- Lower half of the clamp that holds a drone's motor mount on its carrying tube.
- Datum: the tube's axis, at the centre of the screw pattern.
- The tube is 16 mm in diameter and runs through.
- The mount lies above, its flat underside 0.5 mm over the axis. It has four M3 threads, 10.5 mm either way along the tube and 12.5 mm either way across. The screws come from below and have 5.5 mm heads.
- Towards the motor, a cover begins 16 mm from the datum. The other way, a leg clamp begins at 20 mm.
- The rotor lifts with 36 N, 61 mm from the datum, and tries to pull the mount off the tube. The pair of screws nearer the motor then takes 123 N.
- Rain and grit; 480 a year.

The lift goes through this cap as a pull on its screws, so it needs stiff ears and a full half-round seat. I mill it from 6061-T6: outline, seat and holes from the split side, then the back.

It is 31.6 mm long, which leaves 0.4 mm to the cover. The top face stops 0.5 mm below the tube's axis. With the mount's own 0.5 mm, that leaves a 1 mm gap, so the screws squeeze the tube before the two halves can meet.

The ears are 4 mm thick and have 3.4 mm clearance holes. Between them a 19 mm wide hump wraps the tube, with 3 mm of metal under it. That width is as much as the screws allow, since their heads pass the hump with 0.25 mm to spare. The hump's lower edges are rounded to 6 mm, which removes metal that carries little. Anodising keeps off the weather.

CAD program (CadQuery, mm):

```python
"""Mount cap. The origin is where the rotor's axis meets the tube's; the datum, at the centre of the screws, lies at x = -61, and the motor is towards +x."""

import cadquery as cq

SIDES = [-1, 1]
M3_CLEAR = 3.4
LEAD_IN = 0.4
CLAMP_GAP = 1
TUBE_D = 16
POD_BACK = -77
POD_JOINT = -45
POD_NECK = 16
POD_BACK_R = 5
SADDLE_SCREW = (10.5, 12.5)
CAP_EAR, CAP_BOTTOM, CAP_HUMP, CAP_HUMP_R = 4, -11, 19, 6
SPLIT = CLAMP_GAP / 2
SADDLE_X = (POD_BACK + POD_JOINT) / 2
SADDLE_HOLES = [(SADDLE_X + i * SADDLE_SCREW[0], j * SADDLE_SCREW[1]) for i in SIDES for j in SIDES]
CAP_LENGTH = POD_JOINT - LEAD_IN - POD_BACK

ears = (
    cq.Workplane("XY", origin=(POD_BACK, 0, -SPLIT - CAP_EAR))
    .box(CAP_LENGTH, 2 * POD_NECK, CAP_EAR, centered=(False, True, False))
    .edges("|Z and <X")
    .fillet(POD_BACK_R)
    .edges("|Z and >X")
    .fillet(1)
)

hump = (
    cq.Workplane("XY", origin=(POD_BACK, 0, CAP_BOTTOM))
    .box(CAP_LENGTH, CAP_HUMP, -SPLIT - CAP_BOTTOM, centered=(False, True, False))
    .edges("|X and <Z")
    .fillet(CAP_HUMP_R)
)

tube = cq.Workplane("YZ", origin=(POD_BACK, 0, 0)).circle(TUBE_D / 2).extrude(CAP_LENGTH)
screws = cq.Workplane("XY").pushPoints(SADDLE_HOLES).circle(M3_CLEAR / 2).extrude(CAP_BOTTOM)

cap = ears.union(hump).cut(tube).cut(screws)

result = cap
```
